- Plain bearing for the knuckle of a powered artificial finger, one in each of two aluminium lugs.
- It turns on a fixed, hardened 4 mm dowel pin, 12 mm long. Each end of the pin stops 0.2 mm inside the lug's outer face, and is bevelled over its last 0.4 mm.
- Each lug is 2.5 mm thick. A fixed steel stem stands 0.1 mm from its inner face and a nylon cheek 0.1 mm from its outer face, so nothing may stand proud.
- The lug's hole will be bored to suit. The nearest tapped hole comes within 5.9 mm of the axis.
- Load on each bush: about 390 N at rest, about 80 N while turning through 90 degrees at 110 deg/s.
- Sweat and a film of grease, renewed once a year.
- 900 a year.

With 0.1 mm free on either side there is no room for a flange, so this is a plain sleeve exactly as long as the lug is thick, 2.5 mm. The pin bears at its full 4 mm on only 2.5 − 0.2 − 0.4 = 1.9 mm of that, so the resting load gives 390 / (4 × 1.9) = 51 MPa, and the moving load 10.5 MPa. Phosphor bronze carries both on hardened steel with little grease, and it stands sweat.

The bore is 4.06 mm, a running fit on the dowel. The outside is 6.02 mm for a 6.00 hole, so the press alone holds it. That leaves a wall of about 1 mm, and 2.9 mm of aluminium between the hole and the nearest thread. One end tapers over 0.3 mm to 5.72, which starts the bush straight. Seat and bore are turned in one chucking, so they run true to each other.

The part in CadQuery (millimetres):

```python
"""Lug bush. From the lug's outer face."""

import cadquery as cq

PRESS = 0.02
LEAD_IN = 0.3
SPINDLE_D = 4
SPINDLE_RUN = SPINDLE_D + 0.06
CARRIER_W = 12.4
SLOT_W = 7.4
LUG_BUSH_D, LUG_BUSH_L = 6, (CARRIER_W - SLOT_W) / 2
LUG_BUSH_PROFILE = [((LUG_BUSH_D + PRESS) / 2, 0), ((LUG_BUSH_D + PRESS) / 2, LUG_BUSH_L - LEAD_IN), (LUG_BUSH_D / 2 - 0.14, LUG_BUSH_L)]

profile = [(SPINDLE_RUN / 2, 0), *LUG_BUSH_PROFILE, (SPINDLE_RUN / 2, LUG_BUSH_L)]

result = cq.Workplane("XZ").polyline(profile).close().revolve(360, (0, 0), (0, 1))
```
